An instrument's head turns 300° each way on a hollow shaft, and five 4 mm cables come up through it. This piece guides them out of the 20 mm bore and holds 4.5 slack turns of them, stacked as a band, so that they wind and unwind without chafing. Datum is the head's pocket floor, on the shaft's axis: the bore's mouth lies 3 mm below it, three tapped M3 holes lie evenly on a 92 mm circle, the first straight across from the axis on the grip's side, and screw heads on a 70 mm circle stand 5 mm high. Four more heads, 8.5 mm wide on a 33 mm circle, stand 2 mm high. The cables leave through a rubber grip, 10 × 9 × 23 mm, centred 35 mm across and 48.5 mm out. The pocket's rim, 9 mm high, begins 44 mm from the axis on the side opposite the first M3 hole, and 59 mm or more on the others. There is room to 56 mm radius, to 75 mm on the grip's side, and to 50 mm height. The head is dry inside, and 40 are needed a year.

Cables that slide need a rounded mouth, and the band needs a smooth round pan. Both in one piece, with feet, suit nylon powder: PA12 is slippery and tough, and 40 a year pay for no mould.

The pan is 110 mm across, with a 2 mm floor and a 3.5 mm wall. It is 24 mm deep inside, for five cables at a 4.4 mm pitch. Its underside lies 10 mm above the pocket floor and clears the screw heads by 5 mm.

In the middle a trumpet reaches down into the 20 mm bore with 0.2 mm play all round. Its own bore is 17.2 mm, and it opens into the pan with a 10 mm radius, so no cable bends over an edge.

Three 10 mm posts carry the pan on the floor. Their screws sink below the pan's surface, where a cable can't catch on them. At the rim a short spout forms a slot that nips the rubber grip by 0.6 mm. The slot's inner end has a lip on the side toward the shaft, and the band is drawn over it as it winds tight. With a 2 mm wall, that lip would be a sharp 30° edge on only 0.5 mm of nylon. The 3.5 mm wall leaves 2 mm of nylon there, keeps the grip in its place and still clears the band by 1 mm where it runs toward the slot. The lip's edge is rounded to 1.5 mm.

CAD program (build123d, mm):

```python
"""Cable tray. The harness rises through its trumpet and lies in it as a slack spiral, which takes up the azimuth's travel like a clock spring.

The pocket floor, the brief's datum, lies at z = 369; x runs across and y out from the shaft's axis."""

import math
from collections import namedtuple
from build123d import *

SHAFT_BORE = 20
FLOOR_Z = 363
FLOOR_T = 15
TRAY_D, TRAY_T, TRAY_H, TRAY_Z, TRAY_SCREW_CIRCLE = 110, 2, 26, FLOOR_Z + FLOOR_T + 1, 92
GRIP_AT, GRIP_L, GRIP_W = (35, 48.5), 10, 9  # where it leaves the tray
TRAY_WALL, LIP_R = 3.5, 1.5  # the wall leaves 2 mm between the pan and the grip's pocket
HARNESS_D = 4
LOW = (Align.CENTER, Align.CENTER, Align.MIN)


def section(*corners):
    """Half section of a turned piece, from corners (diameter, z) or (diameter, z, chamfer)."""
    plain_corners, points = [Vector(c[0] / 2, c[1]) for c in corners], []
    for k, (corner, at) in enumerate(zip(corners, plain_corners)):
        beside = (plain_corners[k - 1], plain_corners[(k + 1) % len(corners)])
        points += [at + (other - at).normalized() * corner[2] for other in beside] if len(corner) > 2 else [at]
    return outline([(p.X, p.Y) for p in points], Plane.XZ)


def outline(corners, plane=Plane.XY):
    """Closed outline through corners (u, v) or (u, v, radius)."""
    turn = sum(a[0] * b[1] - a[1] * b[0] for a, b in zip(corners, [*corners[1:], corners[0]]))
    with BuildSketch(plane) as sketch:
        Polygon(*[c[:2] for c in (corners if turn > 0 else corners[::-1])], align=None)
        for u, v, radius in [c for c in corners if len(c) > 2]:
            fillet(sketch.vertices().sort_by_distance((u, v, 0))[0], radius)
    return sketch.sketch


def window(u0, u1, v0, v1, radius, plane=Plane.XY):
    return outline([(u0, v0, radius), (u1, v0, radius), (u1, v1, radius), (u0, v1, radius)], plane)


def polar(radius, angle):
    return radius * math.cos(math.radians(angle)), radius * math.sin(math.radians(angle))


def on_top(points, z):
    return [Pos(x, y, z) for x, y in points]


def circle(diameter, count, start=0):
    return [polar(diameter / 2, start + 360 * k / count) for k in range(count)]


Drilled = namedtuple("Drilled", "at d depth kind through pitch sink")


def plain(places, d, depth, through=True, sink=0):
    return [Drilled(at, d, depth, "plain", through, 0, sink) for at in places]


def drill(holes):
    """Cuts the holes in the piece that is being built; blind ones end in the drill's point."""
    tools = []
    for hole in holes:
        core, bottom = hole.d - hole.pitch, -hole.depth - 3 * hole.pitch
        mouth = [(hole.sink, 0), (hole.d, (hole.d - hole.sink) / 2)] if hole.sink else [(hole.d, 0)]
        pilot = [(core, -hole.depth), (core, bottom)] if hole.pitch else []
        end = [(0, -hole.depth)] if hole.through else [*pilot, (0, bottom - 0.3 * core)]
        tools.append(hole.at * Solid.revolve(section((0, 0), *mouth, (hole.d, -hole.depth), *end).face(), 360, Axis.Z))
    if tools:
        add(tools, mode=Mode.SUBTRACT)


FLOOR_WEB = 6
TRAY_SCREWS, TRAY_FOOT_Z = circle(TRAY_SCREW_CIRCLE, 3), FLOOR_Z + FLOOR_WEB + 3
TRAY_FLOOR = TRAY_Z + TRAY_T

r, top, spigot, bend, (x, y) = TRAY_D / 2, TRAY_Z + TRAY_H, SHAFT_BORE / 2 - 0.2, 10, GRIP_AT
with BuildPart() as tray:
    revolve(outline([(spigot - 1.2, FLOOR_Z - 3, 0.5), (spigot, FLOOR_Z - 3, 0.5), (spigot, TRAY_Z, bend - 1.2), (r, TRAY_Z), (r, top), (r - TRAY_WALL, top),
                     (r - TRAY_WALL, TRAY_FLOOR), (spigot - 1.2, TRAY_FLOOR, bend)], Plane.XZ), Axis.Z)
    with BuildSketch(Plane.XY.offset(TRAY_Z)):  # spout, for the grip
        add(window(0, x + GRIP_L / 2 + TRAY_T, 2 * y - r, r, 1))
        Circle(r - TRAY_T, mode=Mode.SUBTRACT)
    extrude(amount=TRAY_H)
    with Locations((x, y, TRAY_FLOOR)):
        Box(2 * x, HARNESS_D + 1, TRAY_H, align=LOW, mode=Mode.SUBTRACT)
        Box(GRIP_L, GRIP_W - 0.6, TRAY_H, align=LOW, mode=Mode.SUBTRACT)
    lip = y - (HARNESS_D + 1) / 2  # the slot's side toward the shaft; the band is drawn over its inner end
    fillet(tray.edges().filter_by(Axis.Z).sort_by_distance((math.sqrt((r - TRAY_WALL) ** 2 - lip**2), lip, top))[:1], LIP_R)
    with Locations(*on_top(TRAY_SCREWS, FLOOR_Z + FLOOR_WEB)):
        Cylinder(5, TRAY_FLOOR - FLOOR_Z - FLOOR_WEB, align=LOW)
    drill(plain(on_top(TRAY_SCREWS, TRAY_FLOOR), 6.5, TRAY_FLOOR - TRAY_FOOT_Z) + plain(on_top(TRAY_SCREWS, TRAY_FOOT_Z), 3.4, TRAY_FOOT_Z - FLOOR_Z - FLOOR_WEB))

result = tray.part
```
